Keep the grease of one gear pair off the belts and cables around it in a robot's elbow. Datum: the motor pinion's axis, z toward the motor, x toward the wheel's axis.

- Pinion: 30 mm over its teeth, from z = 13 upward.
- Wheel: axis at x = 42.5, 60 mm over its teeth, z = 13 to 22. Its 13.5 mm collar reaches down to z = 10.
- Below the wheel is a 38 mm boss with its face at z = 8. A 22 mm bearing stands 2 mm out of it, and four M3 threads lie on a 29.5 mm circle at 45°. Grease must pass through this bearing.
- A lid closes the motor side at z = 22.5. Its five M3 screws lie 35 mm from the wheel's axis, at 0, ±67.5 and ±135°.
- A turning tube, 26 mm across, has its axis in the plane z = 0, nearest to the pinion's axis at (-14.9, 21.3). Don't touch it.
- The lid carries a 36 x 3 mm O-ring round the pinion's axis, which the motor squeezes by 0.6 mm. It presses the case toward the tube with about 230 N.
- 1,000 a year; no other load but the grease.

The turning tube decides this shape. Under the pinion the case may come no lower than z = 11, and its end has a radius of 17.5 mm. The nearest edge is then √(8.5² + 11²) = 13.9 mm from the tube's axis, which leaves 0.9 mm before the lid's O-ring presses.

That makes thin walls: 1.7 mm round the pinion's room and a 1.5 mm floor. I mill them from 6061-T6 plate in two set-ups, since a sand casting wouldn't fill them. The room clears the teeth by 0.8 mm all round. At the wheel's end the outside radius is 39.5 mm, so the wall is 8.7 mm and takes the lid's threads.

Over the boss the floor thickens to 4.5 mm. A 22 mm recess, 2 mm deep, fits over the bearing and centres the case; a 19 mm hole passes collar and grease. The four M3 screws are countersunk, because the wheel runs only 0.5 mm above the floor.

The O-ring's 230 N acts 42.5 mm from the boss's axis, a moment of 9.8 Nm, and bends the 1.5 mm floor between boss and wall. As a ring plate with radii of 19 and 30.8 mm, the floor tilts by 0.075 × 9800 / (69,000 × 1.5³) = 0.0032 rad. The edge beside the tube is 52.5 mm out and sinks 0.17 mm, so about 0.8 mm is left. The stress is 1.01 × 9800 / (30.8 × 1.5²) = 143 MPa, against a yield of 240 MPa. The wall is open toward the pinion, which adds something to both, so the gap is to be measured on the first arm with its motor on.

The part in CadQuery (millimetres):

```python
"""Gear case."""

import math
import cadquery as cq

SCREW = 3
PITCH = 0.5  # ISO 261, coarse
CLEARANCE = 3.4  # ISO 273, medium


def polar(radius, angle):
    return radius * math.cos(math.radians(angle)), radius * math.sin(math.radians(angle))


def circle_of(count, pitch_d, first=0.0):
    return [polar(pitch_d / 2, first + 360 * k / count) for k in range(count)]


def tip(count):
    return MODULE * (count + 2)


MODULE = 1.25
A3_PINION = 22  # teeth
COUNTER_WHEEL = 46
GEAR_BOSS_D = 38
GEAR_BOSS_END = -8
COUNTER_SPAN = MODULE * (A3_PINION + COUNTER_WHEEL) / 2
CASE_RADII, CASE_UNDER, CASE_FLOOR, CASE_TOP, CASE_GAP = (17.5, 39.5), 11, 12.5, 22.5, 0.8
CASE_LID = 2.5
CASE_GRIP = CASE_FLOOR + GEAR_BOSS_END
CASE_LID_SCREW_LENGTH = 8
BEARING_D, BEARING_DEPTH, SHAFT_D, LEAD = 22, 2, 19, 0.3


def lozenge(plane, first, second, span):
    """Two circles of these radii, span apart along x, and their tangents."""
    lean = math.degrees(math.acos((first - second) / span))
    (x0, y0), (x1, y1) = polar(first, lean), polar(second, lean)
    return (
        plane.moveTo(x0, y0)
        .threePointArc((-first, 0), (x0, -y0))
        .lineTo(span + x1, -y1)
        .threePointArc((span + second, 0), (span + x1, y1))
        .close()
    )


def counter_plane(z):
    """The workplane at a height, centred on the counter wheel."""
    return cq.Workplane("XY", origin=(COUNTER_SPAN, 0, z))


case = lozenge(cq.Workplane("XY", origin=(0, 0, CASE_UNDER)), *CASE_RADII, COUNTER_SPAN).extrude(CASE_TOP - CASE_UNDER)
case = case.union(counter_plane(-GEAR_BOSS_END).circle(GEAR_BOSS_D / 2).extrude(CASE_UNDER + GEAR_BOSS_END))

# room for the gears
pinion_room = (
    cq.Workplane("XY", origin=(0, 0, CASE_FLOOR))
    .circle(tip(A3_PINION) / 2 + CASE_GAP)
    .extrude(CASE_TOP - CASE_FLOOR)
)
wheel_room = counter_plane(CASE_FLOOR).circle(tip(COUNTER_WHEEL) / 2 + CASE_GAP).extrude(CASE_TOP - CASE_FLOOR)
case = case.cut(pinion_room.union(wheel_room))

# the bearing centres the case
seat = (
    cq.Workplane("XZ", origin=(COUNTER_SPAN, 0, -GEAR_BOSS_END))
    .polyline([
        (0, 0),
        (BEARING_D / 2 + LEAD, 0),
        (BEARING_D / 2, LEAD),
        (BEARING_D / 2, BEARING_DEPTH),
        (SHAFT_D / 2 + LEAD, BEARING_DEPTH),
        (SHAFT_D / 2, BEARING_DEPTH + LEAD),
        (SHAFT_D / 2, CASE_GRIP),
        (0, CASE_GRIP),
    ])
    .close()
    .revolve(360, (0, 0), (0, 1))
)
case = case.cut(seat)

# countersunk holes for the case's screws
case = (
    case.copyWorkplane(counter_plane(CASE_FLOOR))
    .pushPoints(circle_of(4, 29.5, 45))
    .cskHole(CLEARANCE, 2.24 * SCREW, 90)
)

# blind threads for the lid's screws
thread_depth = math.ceil(CASE_LID_SCREW_LENGTH - CASE_LID + 2 * PITCH)
case = (
    case.copyWorkplane(counter_plane(CASE_TOP))
    .pushPoints([polar(35, 67.5 * k) for k in range(-2, 3)])
    .cboreHole(SCREW - PITCH, SCREW, thread_depth, thread_depth + 3 * PITCH)
)

result = case
```
